- Middle tube of a dry underwater hull, skin radius 125 mm, for 200 m of sea water (2.0 MPa). It carries a velocity log.
- Datum: middle of the front joint, on the hull's axis. The rear joint is at x = 222.
- Each joint has a ring with a 4 mm flange on its middle. The ring's Ø213.92 spigot reaches 26 mm in, with an O-ring at 6.5 to 11.3 mm. A Ø3 pin at the top, radius 110.3, reaches 10 mm in.
- A 24 mm band grips a 15° flank between radii 112 and 115, ending 7.2 mm from the joint's middle.
- Log, at the bottom, x = 111: head Ø66 × 8.5, pilot Ø36, face O-ring 45.5 × 2.5, four M3 on radius 29 at 45°, Ø3 pin on radius 29 to port. It may not protrude.
- Zinc anode Ø25, M5: x = 26, 135° from the top toward starboard.
- A chassis of radius 98 slides through.
- Two blades lever each joint open.
- 12 a year.

Outside pressure, close seal bores and a flat seat for the log shape this tube. I turn it from thick 6061-T6 tube, then mill the ports; paint and a zinc anode protect it.

The plain stretches are 6 mm thick: 2.0 × 125 / 6 = 42 MPa. The neck under the band keeps 5 mm, at 45 MPa. Both ends have a 214 mm seal bore with a 15° lead-in, so the O-ring isn't cut.

Round the log I leave a frame 70 mm long, bored to radius 104, which clears the chassis by 6 mm. The seat lies at radius 112. An 8.5 mm head then ends at 120.5, just inside the skin at its edge. The M3 threads are blind, so they open no leak path. The rim of the log's Ø67 recess in the skin is broken by 0.25 mm all round before the tube is painted. Left sharp, it can cut a hand, and paint holds badly there.

The pin's slot is open to view and flared, which helps to find it. Two notches, 16 mm wide, in each lip take the blades. The anode's seat is only 1 mm deep.

CAD program (FreeCAD, mm):

```python
"""Hull 3."""

import math
import FreeCAD as App
import Part
from FreeCAD import Vector

HULL_R = 125
HULL_WALL = 6
JOINTS = (144, 422, 892, 1114, 1464, 1670)
MOUTH_R = 107  # seal bore 214 H8 at each tube end
MOUTH_DEPTH = 28
MOUTH_LEAD = (3.7, 1)  # 15 degree lead-in for the O-ring, length and rise
DEEP_RIB_R = 104  # frame left in the bore, where fittings are tapped
EDGE = 0.5  # usual chamfer
EDGE_BREAK = 0.25  # the rim of the log's recess in the skin is broken this much
PIN_GRIP = 0.02  # dowel holes are reamed this much under size
BAND_W = 24
BAND_GAP = 0.3
NECK_R = 112  # lip and neck under the band
LIP_R = 115
LIP_END = 7.2
FLANK = 0.8  # run of the lip's 15 degree flank
COLLAR_FLANGE = 2  # collar with two spigots and an open web
CLOCK_PIN_R = 110.3
CLOCK_PIN_OUT = 8
CLOCK_SLOT_W, CLOCK_FLARE = 3.2, (2, 1.3)  # the slot is open to view; length and spread of its lead-in
CLOCK_FLOOR_R = CLOCK_PIN_R - CLOCK_SLOT_W / 2
PRY_W, PRY_DEPTH, PRY_FLOOR_R, PRY_ANGLES = 16, 2.5, 110, (90, -90)  # two blades, twisted in notches of the unpainted lip, jack a joint open
HULL_ANODE_X, HULL_ANODE_ANGLE, HULL_ANODE_SEAT_R = 26, 135, 124
HULL_ANODE_D = 25
LOG_X, LOG_D, LOG_PILOT_D, LOG_SEAT_R = 1003, 66, 36, 112  # velocity log, flush in the belly
LOG_SCREW_R = 29
LOG_PIN_SUNK = 4
UP = Vector(0, 0, 1)
PITCH = {2: 0.4, 2.5: 0.45, 3: 0.5, 4: 0.7, 5: 0.8, 6: 1, 8: 1.25, 10: 1.5}


def around(x, r, angle):
    """The point at that radius and angle round the X axis."""
    return Vector(x, r * math.sin(math.radians(angle)), r * math.cos(math.radians(angle)))


def inward(angle):
    return around(0, -1, angle)


def circle_of(r, count, start=0):
    return [(r * math.cos(a), r * math.sin(a)) for a in (math.radians(start + 360 * k / count) for k in range(count))]


def drilled(at, along, side):
    """A round hole with a drill point, from the (depth, radius) points of its side."""
    depth, r = side[-1]
    side = [(0, 0), *side, (depth + r * math.tan(math.radians(31)), 0)]
    points = [Vector(0, -radius, z) for z, radius in side]
    hole = Part.Face(Part.makePolygon(points + points[:1])).revolve(Vector(0, 0, 0), UP, 360)
    hole.Placement = App.Placement(at, App.Rotation(UP, along))
    return hole


def dowel_hole(at, along, d, length):
    big, r, depth = (d - PIN_GRIP) / 2, (d - 0.2) / 2, length + 1
    return drilled(at, along, [(0, big), (depth, big), (depth, r)])


def tapped(at, along, size, length):
    pitch = PITCH[size]
    big, r = size / 2, round(size - pitch, 2) / 2
    return drilled(at, along, [(0, big), (length, big), (length, r), (length + 3 * pitch, r)])


def spot_faced(at, along, d, depth):
    return Part.makeCylinder(d / 2, depth, at, along)


def section_length(n):
    return JOINTS[n] - JOINTS[n - 1]


def lip():
    """Outside of a tube's end under the band, from the end face."""
    neck_end = BAND_W / 2 + BAND_GAP
    return [(COLLAR_FLANGE, LIP_R - EDGE), (COLLAR_FLANGE + EDGE, LIP_R), (LIP_END, LIP_R), (LIP_END + FLANK, NECK_R),
            (neck_end, NECK_R), (neck_end, HULL_R - EDGE), (neck_end + EDGE, HULL_R)]


def mouth():
    return [(COLLAR_FLANGE, MOUTH_R + MOUTH_LEAD[1]), (COLLAR_FLANGE + MOUTH_LEAD[0], MOUTH_R), (MOUTH_DEPTH, MOUTH_R)]


def both_ends(end, length, middle=()):
    return [*end, *middle, *[(length - x, r) for x, r in reversed(end)]]


def hull_bays(n):
    """The thin stretches of tube n between its ends and frame, each with 45 degree ramps."""
    start, skin = JOINTS[n - 1], HULL_R - HULL_WALL
    frame = (LOG_X - LOG_D / 2 - 2 - start, LOG_X + LOG_D / 2 + 2 - start, DEEP_RIB_R)
    lands = [(0, MOUTH_DEPTH, MOUTH_R), frame, (section_length(n) - MOUTH_DEPTH, 0, MOUTH_R)]
    return [[(a, ra), (a + skin - ra, skin), (b - skin + rb, skin), (b, rb)] for (_, a, ra), (b, _, rb) in zip(lands, lands[1:])]


def anode_seat():
    way = inward(HULL_ANODE_ANGLE)
    return [spot_faced(around(HULL_ANODE_X, HULL_R + 1, HULL_ANODE_ANGLE), way, HULL_ANODE_D + 1, HULL_R + 1 - HULL_ANODE_SEAT_R),
            tapped(around(HULL_ANODE_X, HULL_ANODE_SEAT_R, HULL_ANODE_ANGLE), way, 5, 9)]


LOG_SCREWS = circle_of(LOG_SCREW_R, 4, 45)


def log_port(x):
    return [spot_faced(Vector(x, 0, -HULL_R - 1), UP, LOG_D + 1, HULL_R + 1 - LOG_SEAT_R),
            spot_faced(Vector(x, 0, -LOG_SEAT_R), UP, LOG_PILOT_D, LOG_SEAT_R - DEEP_RIB_R + 3),
            *[tapped(Vector(x + dx, y, -LOG_SEAT_R), UP, 3, 5.6) for dx, y in LOG_SCREWS],
            dowel_hole(Vector(x, -LOG_SCREW_R, -LOG_SEAT_R), UP, 3, LOG_PIN_SUNK)]


def hull_ports(n):
    """The radial holes of tube n."""
    return anode_seat() + log_port(LOG_X - JOINTS[n - 1])


def clock_slot():
    """The slot that takes the clock pin."""
    half, (run, spread), end = CLOCK_SLOT_W / 2, CLOCK_FLARE, COLLAR_FLANGE + CLOCK_PIN_OUT
    points = [Vector(x, y, CLOCK_FLOOR_R) for x, y in [
        (end, -half), (COLLAR_FLANGE + run, -half), (COLLAR_FLANGE, -half - spread),
        (COLLAR_FLANGE, half + spread), (COLLAR_FLANGE + run, half), (end, half)]]
    arc = Part.Arc(points[-1], Vector(end + half, 0, CLOCK_FLOOR_R), points[0]).toShape()
    plan = Part.Wire([*Part.makePolygon(points).Edges, arc])
    return Part.Face(plan).extrude(Vector(0, 0, HULL_R - CLOCK_FLOOR_R))


def pry_notch():
    notch = Part.makeBox(2 * PRY_DEPTH, PRY_W, HULL_R - PRY_FLOOR_R,
                         Vector(COLLAR_FLANGE - PRY_DEPTH, -PRY_W / 2, PRY_FLOOR_R))
    upright = [e for e in notch.Edges if e.BoundBox.ZLength > 1]
    return notch.makeFillet(2, upright)


def lip_cuts(end):
    """Clock slot and pry notches; end is the joint's middle, with its X pointing into the tube."""
    cuts = [clock_slot().transformed(end.toMatrix())]
    for angle in PRY_ANGLES:
        turn = App.Placement(Vector(0, 0, 0), App.Rotation(Vector(1, 0, 0), -angle))
        cuts.append(pry_notch().transformed((end * turn).toMatrix()))
    return cuts


def hull_ends(n):
    return [App.Placement(),
            App.Placement(Vector(section_length(n), 0, 0), App.Rotation(UP, 180))]


n = 3

length = section_length(n)
bays = [point for bay in hull_bays(n) for point in bay][1:-1]
section = both_ends(lip(), length) + both_ends(mouth(), length, bays)[::-1]
points = [Vector(x, r, 0) for x, r in section]
tube = Part.Face(Part.makePolygon(points + points[:1])).revolve(Vector(0, 0, 0), Vector(1, 0, 0), 360)

for hole in hull_ports(n):
    tube = tube.cut(hole)
for end in hull_ends(n):
    for tool in lip_cuts(end):
        tube = tube.cut(tool)
tube = tube.removeSplitter()

# where the log's recess meets the skin
log_rim = [e for e in tube.Edges if e.BoundBox.ZMax < -LOG_SEAT_R - 1]
result = tube.makeChamfer(EDGE_BREAK, log_rim)
Part.show(result)
```
